The rear axle of a stair-climbing robot rocks on a fore-and-aft pivot. This part holds the pivot's rear end and forms the deck over the axle. Datum: middle of the rear axle; x forward, y left, z up, in mm.

- Pivot: 12 mm shoulder screw along x at y 0, z 28. The rocking parts fill x -46 to 46.
- A 5 mm plate at x 46.2 to 51.2, top edge at z 143, closes the front. Side arms stand outside y ±186 up to z 148; their floors reach in to y ±142, with their tops at z 84.
- Two M6 screws, heads 10.5 mm, enter the front plate from behind at y 0, z 67 and 83.
- A cover rests at z 148, with M4 screws at x 10 and 70, y ±115. A tail cover has M4 screws at y ±128, z 131.
- Stop switch: 22.3 mm hole in a 5 mm panel at y 158, z 102. A 5 mm lamp lead passes at y 90, z 111.
- Shock at the pivot: 2,740 N upward, shared with the front plate.
- Rain and grit. 40 a year.

Deck and rear plate meet at a right angle, so one bend in 5 mm 5052-H32 sheet makes both. That thickness also suits the stop switch. Laser cutting puts in the openings, except the two for the tail's clinch nuts: their rims lie 1.8 mm from the bend, which would pull them oval, so they are drilled to 5.4 mm after it. The alloy welds well to the front plate and arms.

Half the shock, 1,370 N, bears on the 12.1 mm pivot hole: 1,370/(12.1 x 5) = 23 MPa. The hole is reamed in line with the front plate's after welding, because welding pulls the two apart.

The rear plate is 372 mm wide between the arms and tapers to 50 mm at z 15, since only the pivot reaches down there. Two 12 mm holes let the M6 screws and their key through to the front plate. The deck runs on to x 82 as two ears, which hold the cover's front screws; between them it is cut back to the front plate. Its four cover holes are tapped in the sheet, while the tail's screws get clinch nuts. The outline's cut edges are broken by 0.3 mm. So is the lamp lead's hole, on both faces: a sharp rim would chafe the lead, which passes it bare. The other holes stay sharp. Then the frame is powder coated, with the pivot hole and the threads masked: 0.06 mm or more of powder on its wall would close the 12.1 mm hole to 11.98 mm or less, too tight for the screw.

The model, in CadQuery:

```python
"""Saddle."""

import cadquery as cq

ROCKER_Z = 28
SIDES = (1, -1)
CLINCH = {4: (5.4, 7.9, 2), 5: (6.4, 8.7, 2), 6: (8.7, 11, 4)}  # hole, body, height
EDGE_BREAK = 0.3  # brushed by hand on the frames that a hand can reach from below, which are too long for the tumbler
BRACKET_TOP = 48
PIVOT_HOLE = 12.1
FRAME_T = 4
FLOOR_Z = BRACKET_TOP
DECK_Z = FLOOR_Z + FRAME_T
RAIL_FACING = 0.4
RAIL_Z = DECK_Z - RAIL_FACING
CARRIAGE_H = 28
CLEVIS_PIN_Z = 23
CLEVIS_SCREWS = (-8, 8)
STRETCH_Z = DECK_Z + CLEVIS_PIN_Z
SADDLE_T, SADDLE_GAP, SADDLE_HALF, SADDLE_TOP, SADDLE_FOOT = 5, 46.2, 186, 148, 15
SADDLE_EAR, SADDLE_NOTCH = 82, 45
SADDLE_X, THICK_BEND_R = SADDLE_GAP + SADDLE_T, 7.5
ARM_Z = RAIL_Z + CARRIAGE_H
ARM_INNER = 142
ARM_FACING = 0.5
TAIL_LEAD_Y = 90
TAIL_LEAD_HOLE = 11
TAIL_SCREWS = ((-128, 131), (128, 131))
DECK_SCREWS = (10, 70)
DECK_SCREW_Y = 115
TAIL_BAR_Z = 111
STOP_AT = (158, 102)
STOP_HOLE = 22.3


def both_sides(points):
    """A half outline, and its mirror image back to the start."""
    return [*points, *[(-y, z) for y, z in points[::-1]]]


def pairs(xs, y):
    return [(x, s * y) for x in xs for s in SIDES]


ARM_UNDER = ARM_Z - ARM_FACING
ARM_TOP_FACE = ARM_UNDER + SADDLE_T
SADDLE = both_sides([(25, SADDLE_FOOT), (ARM_INNER - 6, ARM_TOP_FACE), (SADDLE_HALF - THICK_BEND_R, ARM_TOP_FACE),
                     (SADDLE_HALF, ARM_TOP_FACE + THICK_BEND_R), (SADDLE_HALF, SADDLE_TOP)])
SADDLE_BOLTS = [(0, STRETCH_Z + dz) for dz in CLEVIS_SCREWS]
OUTER_BEND_R = THICK_BEND_R + SADDLE_T

web = cq.Workplane("YZ", origin=(-SADDLE_X, 0, 0))
deck = cq.Workplane("XY", origin=(0, 0, SADDLE_TOP - SADDLE_T))

blank = (
    web.polyline(SADDLE).close().extrude(SADDLE_X + SADDLE_EAR)
    .edges("|X").filter(lambda e: abs(e.Center().y) < ARM_INNER).fillet(12)
)
notch = (
    deck.center(SADDLE_EAR, 0)
    .rect(2 * (SADDLE_EAR - SADDLE_X), 2 * SADDLE_NOTCH).extrude(SADDLE_T)
    .edges("|Z").fillet(4)
)

saddle = (
    cq.Workplane("XZ")
    .moveTo(SADDLE_EAR, SADDLE_TOP)
    .lineTo(-SADDLE_X + OUTER_BEND_R, SADDLE_TOP)
    .tangentArcPoint((-OUTER_BEND_R, -OUTER_BEND_R))
    .lineTo(-SADDLE_X, SADDLE_FOOT)
    .lineTo(-SADDLE_GAP, SADDLE_FOOT)
    .lineTo(-SADDLE_GAP, SADDLE_TOP - OUTER_BEND_R)
    .tangentArcPoint((THICK_BEND_R, THICK_BEND_R))
    .lineTo(SADDLE_EAR, SADDLE_TOP - SADDLE_T)
    .close()
    .extrude(SADDLE_HALF, both=True)
    .intersect(blank)
    .cut(notch)
)

# before the edge break, as the lamp's lead passes it bare
saddle = saddle.cut(web.pushPoints([(TAIL_LEAD_Y, TAIL_BAR_Z)]).circle(TAIL_LEAD_HOLE / 2).extrude(SADDLE_T))

# all edges but those through the sheet's thickness and the long tangent lines of the bend
saddle = (
    saddle.edges()
    .filter(lambda e: SADDLE_T + 0.1 < e.Length() < 2 * SADDLE_HALF - 0.1)
    .chamfer(EDGE_BREAK)
)

for spots, d in (([(0, ROCKER_Z)], PIVOT_HOLE), (SADDLE_BOLTS, 12), (TAIL_SCREWS, CLINCH[4][0]), ([STOP_AT], STOP_HOLE)):
    saddle = saddle.cut(web.pushPoints(spots).circle(d / 2).extrude(SADDLE_T))
saddle = saddle.cut(deck.pushPoints(pairs(DECK_SCREWS, DECK_SCREW_Y)).circle(4 / 2).extrude(SADDLE_T))

result = saddle
```
